In a robot's wrist joint the turning inner ring of a bearing must drive the next body with up to 55 N m and no play. The ring's face is the datum: 50 mm across, with a 32 mm recess 5 mm deep, eight M4 threads on a 42 mm circle from 22.5°, and three 3 mm dowels standing 4 mm proud on that circle at 0°, 135° and 225°. The next body has an 80 mm H7 socket whose floor lies 9 mm in front of the datum. Eight countersunk radial holes for M3 × 12 screws go through its 5.5 mm lip, 4.3 mm from the floor and starting at 22.5°, and a 3.1 mm hole in the floor, 3.5 mm deep, at 0° and 36.8 mm radius, sets the angle. Fixed metal lies 2 mm behind the datum outside the ring. At most two leads, 4 and 3 mm thick, leave through the middle in a rubber grip for a 15 mm hole. Make 900 a year.

No play means that friction, not pins, must carry the torque. Eight M4 screws at 6 kN give 8 × 6,000 × 0.15 × 0.021 = 151 N m, well over 55. The dowels only key the angle, so their holes have 0.1 mm of play; each narrows at its end to keep the dowel in.

I turn the disc from 7075-T6, strong enough for short threads under high preload. The rim is 79.99 mm, +0.01/−0.012 mm, because the radial screws must first draw the socket's lip onto it. Eight M3 threads, 8 mm deep, enter from the rim.

The disc is 9 mm thick, from ring to socket floor. A recess, 52 mm wide and 4 mm deep, sinks the M4 heads flush and leaves a 5 mm web under them. A 31.97 mm pilot, 3 mm long, centres the flange in the ring, and the 15 mm bore takes the cable grip.

The model, in CadQuery:

```python
"""Small output flange. The datum, the ring's face, lies at z = -56; the next body lies toward -z."""

import math
import cadquery as cq

front = 54
band, dust, lip_d = 8, 3, 91
socket = 80
radial, radials, pin_r = (3, 12), 8, 36.8
flange_recess, flange_pcd, flange_screw, flange_pin, flange_pilot = (52, 4), 42, (4, 12), (3, 10), 32
tube_bore = 12
LEAD_IN = 0.5
SLIDE = 0.03
CLOSE = 0.01
FLANGE_SCREWS = 8
PIN = 3
PIN_L = 8
PIN_STOP = 1
PIN_PLAY = 0.1  # put on a hole that slips over a dowel
FLANGE_PIN_PROUD, FLANGE_PIN_ANGLES = 4, (0, 135, 225)  # uneven, so that the flange goes on one way only
GRIP_WALL = 1.5
METRIC = {3: (0.5, 3.4), 4: (0.7, 4.5)}  # pitch, clearance hole

# sizes that follow from the others
spigot = socket - CLOSE
radial_z = band / 2 + 0.3
output = front + band + dust
inner_ring_z = -front - 2
radial_thread = radial[1] - (lip_d - socket) / 2 + 1.5
pilot = flange_pilot - SLIDE
bore = tube_bore + 2 * GRIP_WALL


def polar(r, angle):
    return r * math.cos(math.radians(angle)), r * math.sin(math.radians(angle))


def blind_hole(d, depth, thread):
    """A drilled hole down from z = 0, with its point; thread: (size, length)."""
    size, length = thread
    tip = -depth - d / 2 * math.tan(math.radians(20))
    return (
        cq.Workplane("XZ")
        .polyline([(0, 0), (size / 2, 0), (size / 2, -length), (d / 2, -length), (d / 2, -depth), (0, tip)])
        .close()
        .revolve(360, (0, 0, 0), (0, 1, 0))
    )


def tapped_hole(m, depth):
    pitch = METRIC[m][0]
    return blind_hole(m - pitch, depth + 3 * pitch, (m, depth))


def pin_hole(d, depth):
    """Reamed to its depth, drilled a little further."""
    return blind_hole(d - 0.2, depth + PIN_STOP, (d, depth))


recess_d, recess_depth = flange_recess
profile = [
    (bore / 2, -output + recess_depth),
    (recess_d / 2, -output + recess_depth),
    (recess_d / 2, -output),
    (spigot / 2, -output),
    (spigot / 2, inner_ring_z),
    (pilot / 2, inner_ring_z),
    (pilot / 2, inner_ring_z + 3),
    (bore / 2, inner_ring_z + 3),
]

# every outward corner gets a lead-in: the bore, the rim and both end faces
lead_in_edges = (
    cq.selectors.RadiusNthSelector(0)
    + cq.selectors.RadiusNthSelector(-1)
    + cq.selectors.StringSyntaxSelector("<Z or >Z")
)

flange = (
    cq.Workplane("XZ")
    .polyline(profile)
    .close()
    .revolve(360, (0, 0, 0), (0, 1, 0))
    .edges(lead_in_edges)
    .chamfer(LEAD_IN)
)

flange = (
    flange.copyWorkplane(cq.Workplane("XY", origin=(0, 0, inner_ring_z)))
    .pushPoints([polar(flange_pcd / 2, (k + 0.5) * 360 / FLANGE_SCREWS) for k in range(FLANGE_SCREWS)])
    .hole(METRIC[flange_screw[0]][1])
)

flange_pin_hole = pin_hole(flange_pin[0] + PIN_PLAY, FLANGE_PIN_PROUD)
for angle in FLANGE_PIN_ANGLES:
    x, y = polar(flange_pcd / 2, angle)
    flange = flange.cut(flange_pin_hole.translate((x, y, inner_ring_z)))

# the ring of radial screws
radial_hole = (
    tapped_hole(radial[0], radial_thread)
    .rotate((0, 0, 0), (0, 1, 0), 90)
    .translate((socket / 2, 0, -output + radial_z))
)
for k in range(radials):
    flange = flange.cut(radial_hole.rotate((0, 0, 0), (0, 0, 1), (k + 0.5) * 360 / radials))

face_pin_hole = pin_hole(PIN, PIN_L - 3).rotate((0, 0, 0), (1, 0, 0), 180)
flange = flange.cut(face_pin_hole.translate((pin_r, 0, -output)))

result = flange
```
